Part: the joint between a robot's deck and one upright of the arch that carries its head. Two per robot, 400 a year.

Take the deck plate's top as datum. The plate is 8 mm thick, with four 6.4 mm holes for M6 at ±5.5 mm across the robot and ±17 mm fore and aft. The upright is a hollow section that leans inward by 1 degree and starts 4 mm above the plate. Its socket is 24 mm wide across the robot and 54 mm fore and aft, with cable ducts on both sides that must stay free. Carried down to the datum, the socket's outer face lies 11.75 mm outboard of the four holes' middle. The outer wall has 6.6 mm holes at ±18 mm fore and aft, 35 and 79 mm up. Other screws enter the socket 238 mm up.

A person leaning on the head puts up to 35 N m on each joint, in any direction. The upright must slide on from above.

A solid block in the socket joins plate and upright without welding, and leaves both ducts open. It measures 23.5 × 53.5 mm, so 0.5 mm of play lets the upright slide on; a 1 × 3 mm lead-in at the top helps it start. Its flanks lean by 1 degree while the sole lies flat on the plate, so the upright gets its angle from this piece.

At 100 mm high it reaches past both rows of side screws. Four blind M6 threads in the sole and four in the outer flank take screws from below and outside. Bending is mild: 35 N m over 53.5 × 23.5²/6 = 4,920 mm³ is 7 MPa before the threads are taken off. The far pair of sole screws sees about 1.8 kN together.

6061-T6 is milled from the side, which cuts the leaning outline in one setting. The threads follow in a jig.

The part in OpenSCAD (millimetres):

```openscad
// Arch foot.

$fn = 96;

FORMED_WALL = 3;
SKIRT_RIM = 104;
DECK = 246;
LEAN = 1;
ARCH_HALF = 298;  // at the skirt's rim

function four(x, y, about = [0, 0]) =
    [for (j = [-1, 1], i = [-1, 1]) about + [i * x, j * y]];

// The arch's outer face at this height.
function arch_x(z) = ARCH_HALF - (z - SKIRT_RIM) * tan(LEAN);

// A height as a length along the leaning upright.
function along(z) = (z - SKIRT_RIM) / cos(LEAN);

TAPPED = [5, 16, 20];  // blind M6 threads: core, depth of thread, depth of core
DECK_PLATE_TOP = DECK - FORMED_WALL;
SOCKET = [14, 38];
SOCKET_D = 54;
FOOT_PLAY = 0.5;
FOOT_H = 100;
FOOT_W = SOCKET[1] - SOCKET[0] - FOOT_PLAY;
FOOT_D = SOCKET_D - FOOT_PLAY;
FOOT_X = arch_x(DECK_PLATE_TOP) - SOCKET[0] / cos(LEAN) - FOOT_W / 2;
SOLE_SCREWS = four(5.5, 17);
FOOT_SCREWS = four(18, 22, [0, along(300)]);
eps = 0.01;

function symmetric(half) =
    concat(half, [for (i = [len(half) - 1 : -1 : 0]) [-half[i][0], half[i][1]]]);

// Holes down from the XY plane.
module drill(points, d, depth) {
    for (p = points)
        translate([p[0], p[1], -depth])
            cylinder(d = d, h = depth + eps);
}

module blind_thread(points, d) {
    drill(points, d, TAPPED[1]);
    drill(points, TAPPED[0], TAPPED[2]);
}

module upright() {
    translate([ARCH_HALF, 0, SKIRT_RIM])
        rotate([0, -LEAN, 0])
            children();
}

module foot_flank() {
    translate([-FOOT_X, 0, -DECK_PLATE_TOP])
        upright()
            translate([-SOCKET[0], 0, 0])
                rotate([90, 0, 90])
                    children();
}

module foot_outline() {
    half = [[FOOT_W / 2, 0], [FOOT_W / 2, FOOT_H - 3], [FOOT_W / 2 - 1, FOOT_H]];
    polygon([for (p = symmetric(half)) [p[0] - p[1] * tan(LEAN), p[1]]]);
}

module foot() {
    difference() {
        rotate([90, 0, 0])
            linear_extrude(height = FOOT_D, center = true)
                foot_outline();
        rotate([180, 0, 0])
            blind_thread(SOLE_SCREWS, 6);
        foot_flank()
            blind_thread(FOOT_SCREWS, 6);
    }
}

foot();
```
